Inside the push rod of an electric cylinder, grease at up to 5 bar flows round a thin inner tube to the ball nut, and a plug must keep it out of that tube's front end. Taking the rod end's inner face as datum, the face has a central recess 14 mm across and 1.5 mm deep and a 2 mm grease hole 9.85 mm off the axis; the tube, 20 mm outside and 18 mm inside, starts 3.5 mm behind it. The screw's tip comes no nearer than 25 mm, the plug moves with the rod and carries no thrust, and 500 are wanted a year.

The grease hole opens right in front of the tube's rim, so a plug lying flat on the rod end would cover more than half of it. A 13.8 mm nose, 3.5 mm long, drops 1.5 mm into the recess and holds the 20 mm collar 2 mm off the face. Grease leaves the hole through that gap and turns outward round the collar.

Behind the collar, a 17.75 mm body reaches 8 mm into the tube. It carries an O-ring in a 2.1 mm wide groove with a 15.7 mm floor. The tube's end rests on the collar, which takes at most 0.5 N/mm² × π/4 × 20² = 157 N from the grease.

That load is small, so 6061-T6 turned from bar will do. The chamfered end leads the O-ring onto the plug.

The model, in CadQuery:

```python
"""Tube plug. z = 0 is the nose's front end, on the recess's floor, 1.5 mm in front of the rod end's inner face; z runs into the tube."""

import cadquery as cq

GLAND_W = 2.1
GLAND_DEPTH = 1.15
PLUG_NOSE_D = 14
INNER_D, INNER_BORE = 20, 18
PLUG_NOSE_L, PLUG_SHOULDER, PLUG_L, PLUG_GLAND = 3.5, 5, 13, 8


def gland(bore, z):
    """The O-ring groove in a spigot for that bore."""
    return (
        cq.Workplane("XY", origin=(0, 0, z))
        .circle((bore + 1) / 2)
        .circle(bore / 2 - GLAND_DEPTH)
        .extrude(GLAND_W)
    )


plug = (
    cq.Workplane("XY")
    .circle((PLUG_NOSE_D - 0.2) / 2)
    .extrude(PLUG_NOSE_L)
    .faces(">Z")
    .workplane()
    .circle(INNER_D / 2)
    .extrude(PLUG_SHOULDER - PLUG_NOSE_L)
    .faces(">Z")
    .workplane()
    .circle((INNER_BORE - 0.25) / 2)
    .extrude(PLUG_L - PLUG_SHOULDER)
)
plug = plug.faces("<Z").edges().chamfer(0.4)
plug = plug.faces(">Z").edges().chamfer(0.6)
plug = plug.cut(gland(INNER_BORE, PLUG_GLAND))

result = plug
```
